A drilling machine stands on a crawler's deck, and this piece carries the deck plate at one corner, on top of a 220 mm square tube at x 435 to 655 from the machine's middle. Heights are from the ground: the tube's top is at 795 mm, and a cross tube close by reaches 825 mm. The 20 mm deck plate must finish above that, so that a flat base can lie on it.

Measured along the tube from the deck plate's centreline, the plate spans 130 mm each way and has a 160 × 145 mm window centred at x 527. The capped tube ends at -105 mm against a 15 mm leg plate, which is as high out to x 560. Half the payload, 49 kN, can rest here. 120 a year.

The deck's top must pass 825 mm with a 20 mm plate, so the pad needs more than 10 mm. I take 15 mm, which puts the deck at 830 mm, 5 mm clear of the cross tube.

The pad is 210 mm wide and 290 mm long. At the tube's end it runs to -120 mm, across the leg plate's full thickness, so that the leg takes load directly. The other way it reaches 170 mm, 40 mm past the deck plate's edge, which leaves a ledge for the weld and spreads the load along the tube.

A 146 × 131 mm window lies under the deck's own. It is 7 mm smaller on every side, so the deck plate can be welded to the pad inside the window too, and the pad to the tube below.

Strength isn't in question at 49 kN. It is laser-cut from S355, like the plates it is welded to.

The model, in CadQuery:

```python
"""End pad.

x is from the machine's middle, y along the tube from the deck plate's centreline, and z up from the tube's top, 795 mm above the ground.
"""

import cadquery as cq

DECK_WINDOW = (160, 145)
DECK_WINDOW_X = 527
PAD_T, PAD_WIDTH, PAD_X, PAD_REACH = 15, 210, 535, 170
LEG_T = 15
LEG_GAP = 210

back = LEG_GAP / 2 + LEG_T

window = (
    cq.Workplane("XY", origin=(DECK_WINDOW_X, 0, 0))
    .rect(*[side - 14 for side in DECK_WINDOW])
    .extrude(PAD_T)
    .edges("|Z")
    .fillet(12)
)

result = (
    cq.Workplane("XY", origin=(PAD_X, (PAD_REACH - back) / 2, 0))
    .rect(PAD_WIDTH, PAD_REACH + back)
    .extrude(PAD_T)
    .cut(window)
)
```
